Each of a small helicopter's three outriggers needs a level beam, 120 a year in all, that carries a leg, a battery and a steering motor. All radii are from the mast's axis. The inner end goes into a 12.1 mm clamping socket with its floor at radius 67 and its mouth at 92, where a 2.5 mm screw tip enters from the side at 88; the outer end stops in a fitting at 358. Clamps with 12 mm saddles have 3 mm locating pegs that enter from below at 192 and 314. A lead with a 6 x 3.4 mm plug runs inside and leaves downward at 328.5 through a bush 6.8 mm outside. A hard landing pushes the foot up with 110 N at radius 341.

The load bends the tube most at the socket's mouth: 110 N x 249 mm = 27 N m. A 12 mm tube with a 1 mm wall has a section modulus of 88 mm³, so it sees 312 MPa. That rules out 6061-T6, which yields near 240 MPa, and calls for 7075-T6 at about 500. A 0.5 mm wall would reach 550 MPa and yield. The 10 mm bore still passes the plug.

Drawn tube is sawn to 291 mm, drilled in a jig and anodised black. The 2.6 mm lock hole is in the side, where vertical bending is least. The two 3.1 mm peg holes and the 7 mm lead hole face down. They lie further out, where the moment has dropped: 16 N m at the inner peg.

The model, in build123d:

```python
"""Arm tube. Its x runs outward from its inner end, which is at radius 67, and z is up."""

from build123d import *

REACH = 365  # mast's axis to the outer fitting's upright axis
PIN_HOLE_D = 2.6
PEG_HOLE_D = 3.1
HUB_R = 40
ARM_D = 12
ARM_WALL = 1
SOCKET_L = 52
SOCKET_DEPTH = 25
ARM_START, ARM_END = HUB_R + SOCKET_L - SOCKET_DEPTH, REACH - 7
PINCH_L = 8
LOCK_X = HUB_R + SOCKET_L - PINCH_L / 2
BOX_X = 149
BOX_CLAMPS = (-43, 43)
STEER_X = 314
STEER_LEAD_X = STEER_X + 14.5
ARM_HOLE_D = 7
FOOTED = (Align.CENTER, Align.CENTER, Align.MIN)
X, Y, Z = Vector(1, 0, 0), Vector(0, 1, 0), Vector(0, 0, 1)


def peg(at, along, d, length, mode=Mode.ADD):
    with Locations(Plane(at, z_dir=along)):
        Cylinder(d / 2, length, align=FOOTED, mode=mode)


def bore(at, along, d, depth):
    peg(at, along, d, depth, Mode.SUBTRACT)


ARM_PEGS = (BOX_X + BOX_CLAMPS[1], STEER_X)

with BuildPart() as part:
    with BuildSketch(Plane.YZ):
        Circle(ARM_D / 2)
        Circle(ARM_D / 2 - ARM_WALL, mode=Mode.SUBTRACT)
    extrude(amount=ARM_END - ARM_START)
    bore(X * (LOCK_X - ARM_START), -Y, PIN_HOLE_D, ARM_D)
    bore(X * (STEER_LEAD_X - ARM_START), -Z, ARM_HOLE_D, ARM_D)
    for x in ARM_PEGS:
        bore(X * (x - ARM_START), -Z, PEG_HOLE_D, ARM_D)

result = part.part
```
